Design the face of a toy's remote control. The datum is its middle on the split plane: x right, z up, w toward the user.

The back shell is 132 x 80 mm, with 4.4 mm sockets, 0.8 mm deep, for 2.2 mm screws at x ±58, z ±32. The circuit board fills w 3.2 to 4.4. A rubber mat, 100 x 53 mm, lies on it up to w 5.45. Both have 2.5 mm holes at x ±45, z -12.

The mat's twenty keys rise to w 9.3 and travel 0.4 mm. Five form a cross round each of x ±29.4, z 8. Three lie on the middle line at z 13.8, 2.8 and -11.5, two at x ±25.5, z -11.6, and five at 17 mm pitch at z -20.3. Use the mat's outlines for their shapes.

An infrared beam leaves through the middle of the top edge, 12 mm wide and up to w 3.2. Small hands will drop it. 100,000 a year.

The mat has no fixing of its own, so this shell has to trap it. Its inner face behind the keys is at w 5.5, which leaves 0.05 mm over the mat. Two 2.4 mm pegs pass through mat and board and end 1 mm behind the board, so keys, contacts and holes share one reference.

With a 1.8 mm wall the key panel's outside is at w 7.3, sunk 0.7 mm below the rim. The keys stand 2 mm above the panel, well over their 0.4 mm travel. Each hole is 0.25 mm wider than its key all round.

It is injection moulded in ABS: twenty shaped holes, pegs and four screw bosses come in one shot. Spigots on the bosses locate the back shell. A notch in the top rim lets the beam out. Raised pads at the lower corners, 0.4 mm high, mark the grips.

The part in build123d (millimetres):

```python
"""Remote front."""

import math
from functools import cache
from build123d import *

WALL = 1.8
DRAFT, RIB_DRAFT = 1.0, 0.7
SEAM = 0.1  # each rim stands back from the split, so that the bosses seat first
SPIGOT = 0.8
SMALL = dict(d=2.2, length=6.5, head=4.2, head_h=1.8, pilot=1.7, boss=4.4, well=4.8, tube=7.0)  # TAPPING 2.2x6.5
FACE = Plane.XZ  # shells that part front from back: u = x, v = z, w forward
FRONT = OUTER = 1
BACK = INNER = -1
CUT = Mode.SUBTRACT


def tan(a):
    return math.tan(math.radians(a))


def both(half):
    """An outline that is symmetric about u = 0, from its right half."""
    return [*half, *((-c[0], *c[1:]) for c in reversed(half) if c[0])]


def flipped(corners):
    return [(-c[0], *c[1:]) for c in corners]


def oblong(u0, u1, v0, v1, r=0):
    return [(u0, v0, r), (u1, v0, r), (u1, v1, r), (u0, v1, r)]


def outline(plane, corners, inset=0.0, w=0.0, lean=0.0):
    """A closed wire through corners (u, v, radius), moved in by inset, at height w + lean * v."""
    p = [Vector(c[0], c[1]) for c in corners]
    way = math.copysign(1, sum(a.cross(b).Z for a, b in zip(p, p[1:] + p[:1])))
    runs = []
    for a, b, c, corner in zip(p[-1:] + p, p, p[1:] + p[:1], corners):
        d1, d2 = (b - a).normalized(), (c - b).normalized()
        n1, n2 = (Vector(-d.Y, d.X) * way for d in (d1, d2))
        tip, run = b + (n1 + n2) * (inset / (1 + n1.dot(n2))), None
        if len(corner) > 2 and corner[2]:
            r = max(corner[2] - inset * math.copysign(1, d1.cross(d2).Z * way), 0.15)
            half = math.acos(d1.dot(d2)) / 2
            run = [tip - d1 * r * math.tan(half), tip + (d2 - d1).normalized() * r * (1 / math.cos(half) - 1), tip + d2 * r * math.tan(half)]
        runs.append([plane.from_local_coords((q.X, q.Y, w + lean * q.Y)) for q in run or [tip]])
    edges = []
    for run, after in zip(runs, runs[1:] + runs[:1]):
        edges += [Edge.make_three_point_arc(*run)] if len(run) > 1 else []
        edges.append(Edge.make_line(run[-1], after[0]))
    return Wire(edges)


def slab(plane, corners, levels, lean=0.0):
    """An outline lofted through levels (w, inset): a drafted extrusion with chamfers."""
    return Solid.make_loft([outline(plane, corners, inset, w, lean) for w, inset in levels], ruled=True)


def pad(plane, corners, w0, w1, inset=0.0, draft=DRAFT):
    """An extrusion that has its outline at w0 and narrows toward w1."""
    return slab(plane, corners, [(w0, inset), (w1, inset + abs(w1 - w0) * tan(draft))])


def trim(plane, side, corners, inset=0.0, height=40, draft=DRAFT):
    """The drafted prism that gives a half shell its edge; it has its outline at the split."""
    return pad(plane, corners, -3 * side, height * side, inset - 3 * tan(draft), draft)


def cushion(plane, side, corners, height, edge, inset=0.0):
    """A drafted extrusion with a rounded top edge."""
    block = trim(plane, side, corners, inset, height - inset)
    return block.fillet(edge - inset, block.faces().sort_by(Axis(plane.origin, plane.z_dir * side))[-1].edges())


def post(plane, at, d, tip, root, draft=RIB_DRAFT):
    """A round boss, pin or hole of diameter d at its tip that widens toward its root."""
    base, high = Plane(plane.from_local_coords((*at, tip)), plane.x_dir, plane.z_dir * math.copysign(1, root - tip)), abs(root - tip)
    return Solid.make_cone(d / 2, d / 2 + high * tan(draft), high, base) if draft else Solid.make_cylinder(d / 2, high, base)


def bore(plane, at, d, w0, w1):
    return post(plane, at, d, w0, w1, 0)


def hole(plane, at, d, mouth, floor):
    """A cored hole of diameter d at its mouth that narrows toward its floor."""
    return post(plane, at, d, mouth, floor, -RIB_DRAFT)


def fused(first, *others):
    return first.fuse(*others) if others else first


def ceiling(room, plane, side, at):
    """How far the room of a half shell reaches from the split at a place."""
    hits = room.find_intersection_points(Axis(plane.from_local_coords((*at, 0)), plane.z_dir * side))
    return max((side * plane.to_local_coords(point).Z for point, _ in hits), default=0)


def half_shell(plane, side, skin, room, inside=()):
    """The skin less its room, with bosses and ribs standing in it, cut off at the seam."""
    with BuildPart() as part:
        add(skin)
        add(pad(plane, oblong(-150, 150, -150, 150), -20 * side, SEAM * side, draft=0), mode=CUT)
        add(room.cut(*inside) if inside else room, mode=CUT)
    return part.part


def bosses(plane, side, spots, screw):
    """Screw bosses, for the room of the half that the screws bite into."""
    return [post(plane, at, screw["boss"], -3 * side, 40 * side) for at in spots]


def spigots(plane, side, spots, screw):
    return [post(plane, at, screw["boss"] - 0.3, -SPIGOT * side, 0.5 * side, 5) for at in spots]


def pilots(plane, side, spots, screw, room, mouth=-SPIGOT):
    """Pilot holes, cored down to the wall."""
    return [hole(plane, at, screw["pilot"] + 0.1, (mouth - 1) * side, min(ceiling(room, plane, side, at), mouth + 10 * screw["pilot"]) * side) for at in spots]


BOARD = 1.2  # thickness of the circuit board
REMOTE = oblong(-66, 66, -40, 40, 5)
REMOTE_DEPTH = {FRONT: 8, BACK: 13.3}
PANEL, PANEL_DEPTH = oblong(-51, 51, -28, 27, 5), 0.7
GRIP_PAD = [(30.5, -42), (34, -33.8, 1), (58, -33.8, 1), (65, -42)]
DIMPLES = [(52.5, 28.6, 2.4), (53, 32.8, 1.3), (56.3, 30.2, 1.3)]
PAD_X = 29.4
PAD_Z = 8
KEY_PITCH = 17
PAD_UP = both([(5.5, 6.7, 0.6), (11.7, 11.6, 0.6), (10.3, 14.2, 0.6)])
PAD_SIDE = [(7.8, -4.6, 0.6), (13.5, -9.1, 0.6), (17, -5.8, 0.6), (17, 5.8, 0.6), (13.5, 9.1, 0.6), (7.8, 4.6, 0.6)]
PAD_KEYS = [oblong(-5.2, 5.2, -4.3, 4.3, 0.8), PAD_UP, [(u, -v, r) for u, v, r in PAD_UP], PAD_SIDE, flipped(PAD_SIDE)]
KEYS = [*([(x + u, PAD_Z + v, r) for u, v, r in key] for x in (-PAD_X, PAD_X) for key in PAD_KEYS),
        both([(8.7, 10, 0.6), (9.8, 12.3, 0.6), (7.3, 17.6, 0.6)]), both([(0, -1.8, 0.6), (8.6, 2, 0.6), (8.6, 5.5, 0.6), (7.3, 7.4, 0.6)]),
        both([(6.8, -14.7, 0.6), (9.3, -9.9, 0.6), (8, -8.3, 0.6)]), *(oblong(x - 6.8, x + 6.8, -14.7, -8.5, 0.8) for x in (-25.5, 25.5)),
        *(oblong(k * KEY_PITCH - 6.8, k * KEY_PITCH + 6.8, -23.4, -17.2, 0.8) for k in range(-2, 3))]
MAT_W = (4.4, 5.45)
MAT_PEGS = [(-45, -12), (45, -12)]
REMOTE_SCREWS = [(x, z) for x in (-58, 58) for z in (-32, 32)]
DOOR_X = 36
DOOR_THICK = 1.4
DOOR = oblong(-DOOR_X, DOOR_X, -13.5, 13.5, 2)


@cache
def remote_form(side, inset):
    depth = REMOTE_DEPTH[side]
    whole = cushion(FACE, side, REMOTE, depth, 3, inset)
    if side == FRONT:
        return whole - slab(FACE, PANEL, [(depth - PANEL_DEPTH - inset, -inset), (depth + 1, -inset - 1.5)])
    return whole - pad(FACE, DOOR, -depth - 1, DOOR_THICK + inset * 0.8 - depth, -0.2 - inset)


def beam_notch(side):
    return trim(FACE, side, oblong(-6, 6, 36, 42), height=3.2 if side == FRONT else 1.2)


depth, room = REMOTE_DEPTH[FRONT], remote_form(FRONT, WALL)
grips = [cushion(FACE, FRONT, REMOTE, depth, 3, -0.4) & slab(FACE, edge, [(2, -0.6), (depth - 0.1, -0.5), (depth + 0.6, 0.3)]) & trim(FACE, FRONT, REMOTE, 0.6) for edge in (GRIP_PAD, flipped(GRIP_PAD))]
with BuildPart() as part:
    add(half_shell(FACE, FRONT, fused(remote_form(FRONT, 0), *grips), room, bosses(FACE, FRONT, REMOTE_SCREWS, SMALL)))
    add([*spigots(FACE, FRONT, REMOTE_SCREWS, SMALL), *(bore(FACE, at, 2.4, MAT_W[0] - BOARD - 1, MAT_W[1] + 0.6) for at in MAT_PEGS)])
    add([beam_notch(FRONT), *pilots(FACE, FRONT, REMOTE_SCREWS, SMALL, room), *(pad(FACE, key, 4, 10, -0.25, 0) for key in KEYS),
         *(post(FACE, (s * x, z), d - 0.3, depth - 0.35, depth + 1, 25) for x, z, d in DIMPLES for s in (1, -1))], mode=CUT)

result = part.part
```
